The front wheel of a rubber track runs in a sliding fork, and this is one of the fork's two side plates. From the wheel's axle as datum, the fork's steel cross plate has its front face 220 mm behind and reaches from 11 mm below to 53 mm above the axle's level. The axle is fixed, 20 mm thick, reaches 7 mm into each side plate, the last 0.8 mm of it chamfered, and is clamped at each end by an M12 screw with a 30 mm washer; the wheel with its axle must go in from the front as one unit. Belt tension pushes the wheel backward with up to 12 kN, and a bank can push it up with 1.9 kN; both sides share these loads, in mud and wet. 160 a year.

Because the belt always pushes the wheel backward, the axle can lie in an open slot that faces forward. The load itself seats the axle in the slot's round end, and the wheel goes in complete. The slot is 20.3 mm wide and flares toward its mouth to guide the axle.

A flat plate of 8 mm S235, laser-cut, is enough. The axle ends 1 mm short of its outer face, so that the washer clamps the plate and not the axle. Less the chamfer, 6.2 mm of the axle bears on the plate, with 6,000 / (20 x 6.2) = 48 MPa, far below the steel's yield point of 235 MPa.

At the cross plate the cheek is 56 mm high and its middle lies 19 mm above the axle. That offset bends it with 114 Nm: 27 MPa, plus 13 MPa of plain compression. A bank bends it with 950 N x 220 mm = 209 Nm, or 50 MPa. The 56 mm fits inside the cross plate's height. Toward the front the cheek narrows to 52 mm, which still gives the washer a land above and below the slot.

The part in CadQuery (millimetres):

```python
"""Fork cheek."""

import cadquery as cq

IDLER_Y, IDLER_Z, IDLER_R = -985, 265, 210
AXLE_D = 20
AXLE_SLOT = AXLE_D + 0.3
ROCKER_T = 8
ROD_Z = 284
FORK_BACK = IDLER_Y + IDLER_R + 10


def axle_slot():
    """Its flared mouth looks along -y, and the wheel's load holds the axle in its round end."""
    r = AXLE_SLOT / 2
    return (
        cq.Workplane("YZ")
        .moveTo(0, -r)
        .threePointArc((r, 0), (0, r))
        .lineTo(-15, r)
        .lineTo(-30, r + 8)
        .lineTo(-30, -r - 8)
        .lineTo(-15, -r)
        .close()
        .extrude(ROCKER_T, both=True)
    )


def make_fork_cheek():
    """Its origin is the idler's axle."""
    reach, rise = FORK_BACK - IDLER_Y, ROD_Z - IDLER_Z
    return (
        cq.Workplane("YZ")
        .polyline([(-24, -26), (reach, rise - 28), (reach, rise + 28), (-24, 26)])
        .close()
        .extrude(ROCKER_T / 2, both=True)
        .edges("|X")
        .edges("<Y")
        .fillet(8)
        .cut(axle_slot())
    )


result = make_fork_cheek()
```
